One part holds a honeycomb up against a deck and carries the plasma unit that treats the air below it.

Datum: the honeycomb's axis and lower face; y points ahead.
- Honeycomb: 240 mm across, 350 g, cells within about 110 mm radius. Its ears have M4 holes at 130 mm radius, on the diagonals, with threads in the deck above.
- Air rises through the honeycomb at 300 m³/h.
- Plasma driver: 100 × 50 mm, 280 g, mounted ahead of an upright face at y 132. Two M4 threads lie 17 mm above and below its middle, which is at x 0, 48 mm below the datum.
- Two tubes, 140 g each and 190 mm long, screw into the driver from behind at x ±28. Their necks are 23 mm across and clamp a 2 mm wall.
- Chamber radius: 175 mm.
- Yearly need: 300.

The tubes' necks settle the thickness at 2 mm. A level plate and an upright face then come from one laser-cut sheet with a single bend.

The plate is a ring of 140 mm outside radius with an opening of 110 mm radius, so it supports the honeycomb's rim and leaves the cells free. Two crossed bars, 10 mm wide, hold up the middle and leave about 89% of the opening, where the air moves at some 2.5 m/s.

The flange is 104 mm wide for the 100 mm driver and ends 28 mm below the tubes' axis, just past the driver's edge. Its 24 mm holes pass the necks. The tubes hang out about 95 mm on average: 2.8 N × 95 / (104 × 2² / 6) = 4 MPa at the bend. Aluminium needs no finish here.

CAD program (CadQuery, mm):

```python
"""Catalyst guard. The underside of its plate lies on z = 0, so the honeycomb's lower face is at z = 2."""

import cadquery as cq

CASTOR_H = 80  # total height, floor to plate top
CHASSIS_T = 4
CHASSIS_TOP = CASTOR_H + CHASSIS_T
BASE_POST = 155
TOWER_POST = 245
DECK_T = 3
BASE_DECK = CHASSIS_TOP + BASE_POST  # undersides of the decks
FILTER_DECK = BASE_DECK + DECK_T + BASE_POST
FAN_DECK = FILTER_DECK + DECK_T + TOWER_POST
TOP_DECK = FAN_DECK + DECK_T + TOWER_POST
BRACKET_T = 2
CATALYST = (120, 20)
GUARD_Z = TOP_DECK - CATALYST[1] - BRACKET_T
GUARD_Y = 128  # where the guard's flange turns down
TUBE_Z = 825
TUBE_X = 28
CLEAR = {3: 3.4, 4: 4.5, 5: 5.5, 6: 6.6}  # ISO 273 medium

HV_SCREWS = [(0, 17), (0, -17)]
HV_FACE = GUARD_Y + 2 * BRACKET_T  # y of the flange's outer face


def flange(face, width, tip, t):
    """A flange of a plate on z = 0: its outer face lies at y = face, and it ends at height tip."""
    return (
        cq.Workplane("YZ")
        .moveTo(face - 2 * t - 8, t)
        .lineTo(face - 2 * t, t)
        .tangentArcPoint((2 * t, -2 * t))
        .lineTo(face, tip)
        .lineTo(face - t, tip)
        .lineTo(face - t, -t)
        .tangentArcPoint((-t, t))
        .lineTo(face - 2 * t - 8, 0)
        .close()
        .extrude(width / 2, both=True)
    )


bar = cq.Workplane("XY").box(2 * CATALYST[0], 10, BRACKET_T, centered=(True, True, False))
windows = (
    cq.Workplane("XY")
    .circle(CATALYST[0] - 10)
    .extrude(BRACKET_T)
    .cut(bar.rotate((0, 0, 0), (0, 0, 1), 45))
    .cut(bar.rotate((0, 0, 0), (0, 0, 1), 135))
)
beyond = (
    cq.Workplane("XY", origin=(0, GUARD_Y - 4, 0))
    .box(2 * CATALYST[0] + 40, 40, BRACKET_T, centered=(True, False, False))
)
plate = (
    cq.Workplane("XY")
    .circle(CATALYST[0] + 20)
    .extrude(BRACKET_T)
    .cut(beyond)
    .cut(windows)
    .polarArray(130, 45, 360, 4)
    .circle(CLEAR[4] / 2)
    .cutThruAll()
)

guard = (
    plate.union(flange(HV_FACE, 104, TUBE_Z - 28 - GUARD_Z, BRACKET_T))
    .copyWorkplane(cq.Workplane("XZ", origin=(0, HV_FACE, TUBE_Z - GUARD_Z)))
    .pushPoints(HV_SCREWS)
    .circle(CLEAR[4] / 2)
    .cutBlind(2 * BRACKET_T)
    .pushPoints([(-TUBE_X, 0), (TUBE_X, 0)])
    .circle(12)
    .cutBlind(2 * BRACKET_T)
)

result = guard
```
